- Outer bone of a robot hand's thumb, which presses objects against the fingers.
- It should press with 15 N at its end, 35 to 42 mm from the knuckle.
- Datum: knuckle axis, along X; Y toward the back of the thumb, Z toward its root.
- It turns by 50° round a tongue 7.8 mm wide and 3.3 in radius, on a 2 mm pin, 16 long, that is fixed in this part.
- The actuator's rod is 4 mm round and pushes 110 N. Its 2 mm cross pin, 16 long, meets this part at Y 5.97, Z 5.47 and turns in it.
- The thumb's root has its front face at Z 12; nothing may touch it through the whole swing.
- People handle the hand, so no sharp edges.
- One design for left and right, 100 a year.

The actuator pushes on a lever of 6 mm: 110 × 0.006 = 0.66 N m. With the end 37 mm from the knuckle, that gives nearly 18 N where 15 are asked.

A rounded fingertip joined to a fork is easy to sinter in PA12 and awkward to mill, and 100 a year don't pay for a mould. The tip is solid.

The fork has a slot of 8.4 mm, which leaves the tongue 0.3 on each side. Its two walls are 3.8 mm thick. At the push pin they bear 110 / (2 × 3.8 × 2) = 7 MPa.

Round that pin the walls have a radius of 3.3 mm. The pin lies 8.1 from the knuckle, so the fork sweeps 11.4 and clears the root by 0.6. The knuckle pin is bonded in a 2.1 mm hole, and the push pin turns in one of 2.25.

The fork's edges have a radius of 2 mm outside and 0.5 along the slot; left square, they would be sharp in the hand. More than 2 outside would soon reach the push pin's hole. Against a tip that is round from its start, a square fork's corners would stand up to 2 mm proud. So the tip starts nearly square and grows round toward its end. The fork stands at most 0.4 proud of it, and its lower edges curve into the tip.

CAD program (CadQuery, mm):

```python
"""Thumb tip."""

import math
import cadquery as cq


def polar(radius, angle, about=(0, 0)):
    return about[0] + radius * math.cos(math.radians(angle)), about[1] + radius * math.sin(math.radians(angle))


def tangent(a, b):
    """The angle at which a line, anticlockwise round circles a and b (u, v, radius), touches both."""
    return math.degrees(math.atan2(b[1] - a[1], b[0] - a[0]) - math.acos((a[2] - b[2]) / math.dist(a[:2], b[:2])))


def wrap(before, circle, after):
    """The start, middle and end of the arc round a circle, between its neighbours in an outline."""
    start, end = tangent(before, circle), tangent(circle, after)
    sweep = (end - start) % 360
    return [polar(circle[2], start + sweep * t, circle[:2]) for t in (0, 0.5, 1)]


def section(z, back, front, half, full_front, full_back):
    """The outline at height z: two half superellipses that meet at the widest line."""
    mid, edges = (back + front) / 2, []
    for deep, power in ((front - mid, full_front), (back - mid, full_back)):
        fine = []
        for k in range(201):
            t = k * math.pi / 200
            x = -half * math.copysign(abs(math.cos(t)) ** (2 / power), math.cos(t))
            y = mid + deep * (abs(math.sin(t)) ** (2 / power) if 0 < k < 200 else 0)
            fine.append((x, y))
        run = [0]
        for a, b in zip(fine, fine[1:]):
            run.append(run[-1] + math.dist(a, b))
        points = [fine[0]]
        for k in range(1, 12):
            s = run[-1] * k / 12
            i = sum(r <= s for r in run) - 1
            t = (s - run[i]) / (run[i + 1] - run[i])
            points.append(tuple(a + (b - a) * t for a, b in zip(fine[i], fine[i + 1])))
        points.append(fine[-1])
        ways = [cq.Vector(0, math.copysign(run[-1] / 12, way * deep), 0) for way in (1, -1)]
        edges.append(cq.Edge.makeSpline([cq.Vector(x, y, z) for x, y in points], tangents=ways, parameters=list(range(13)), scale=False))
    return cq.Wire.assembleEdges(edges)


def even(rows):
    """Rows at even steps, on curves that pass through the given ones and never overshoot them."""
    steps = [math.hypot(b[0] - a[0], max(abs(v - u) for u, v in zip(a[1:4], b[1:4]))) for a, b in zip(rows, rows[1:])]
    rates = [[(v - u) / h for u, v in zip(a, b)] for a, b, h in zip(rows, rows[1:], steps)]
    slopes = [rates[0], *([2 * p * q / (p + q) if p * q > 0 else 0 for p, q in zip(a, b)] for a, b in zip(rates, rates[1:])), rates[-1]]
    out, count = [], min(2 * len(rows), 18)
    for i in range(count):
        s, k = i * sum(steps) / (count - 1), 0
        while k < len(steps) - 1 and s > steps[k]:
            s, k = s - steps[k], k + 1
        t, h = s / steps[k], steps[k]
        out.append([(1 + 2 * t) * (1 - t) ** 2 * a + t * (1 - t) ** 2 * h * p + t * t * (3 - 2 * t) * b + t * t * (t - 1) * h * q for a, b, p, q in zip(rows[k], rows[k + 1], slopes[k], slopes[k + 1])])
    return out


def skin(rows):
    """A smooth solid through the rows."""
    return cq.Solid.makeLoft([section(*row) for row in even(rows)])


FINGER_HALF = 8
FINGER_SLIT = 4.2
PIN_SEAT = 2.1
PIN_HOLE = 2.25
PUSH_ARM = 8.1
PUSH_ANGLE = 42.5
SLOT_FLOOR, SLOT_CORNER = -10, 1.5
EDGE, SLOT_EDGE = 2, 0.5  # radii of the fork's edges, outside and along its slot


def push_pin(angle):
    """Where the actuator's pin stands when the finger is curled by angle."""
    return polar(PUSH_ARM, PUSH_ANGLE - angle)


def tip_rows(length, start, curl):
    """A rounded fingertip that curls toward the palm."""
    # The tip starts nearly square, to meet the fork's corners
    return [(-length, -curl - 1.5, -curl + 1.5, 2, 2, 2), (2 - length, -curl - 4, -curl + 4.5, 5, 2.2, 2.2), (7 - length, -curl * 0.8 - 5.5, -curl * 0.8 + 6, 6.8, 2.6, 2.6),
            (-length * 0.55, -curl * 0.2 - 6.5, -curl * 0.2 + 7, 7.6, 3, 3), (-start, -6.8, 7.3, FINGER_HALF, 8, 8)]


# The fork; its foot is rounded too, and ends inside the tip
knuckle, back, front, push = (0, 0, 7.3), (-6.8, -13, 0), (7, -13, 0), (*push_pin(0), 3.3)
push_arc = wrap(front, push, knuckle)
knuckle_arc = wrap(push, knuckle, back)
tip = (
    cq.Workplane("YZ")
    .workplane(offset=-FINGER_HALF)
    .moveTo(*back[:2])
    .lineTo(*front[:2])
    .lineTo(*push_arc[0])
    .threePointArc(push_arc[1], push_arc[2])
    .lineTo(*knuckle_arc[0])
    .threePointArc(knuckle_arc[1], knuckle_arc[2])
    .close()
    .extrude(2 * FINGER_HALF)
    .edges("<X or >X or (|X and <Z)")
    .fillet(EDGE)
)

# Its slot, and the edge that runs round the slot's mouth
slot = (
    cq.Workplane("XY", origin=(0, 0, SLOT_FLOOR))
    .box(2 * FINGER_SLIT, 40, 20 - SLOT_FLOOR, centered=(True, True, False))
    .edges("|Y")
    .fillet(SLOT_CORNER)
)
tip = (
    tip.cut(slot)
    .edges("not |Y")
    .edges(cq.selectors.BoxSelector((-FINGER_SLIT - 0.1, -20, SLOT_FLOOR - 0.1), (FINGER_SLIT + 0.1, 20, 20)))
    .fillet(SLOT_EDGE)
)

tip = tip.union(cq.Workplane(obj=skin(tip_rows(38, 10.5, 3)).scale(0.98)))

pins = cq.Workplane("YZ").workplane(offset=-9)
tip = tip.cut(pins.circle(PIN_SEAT / 2).extrude(18))
tip = tip.cut(pins.pushPoints([push_pin(0)]).circle(PIN_HOLE / 2).extrude(18))

result = tip
```
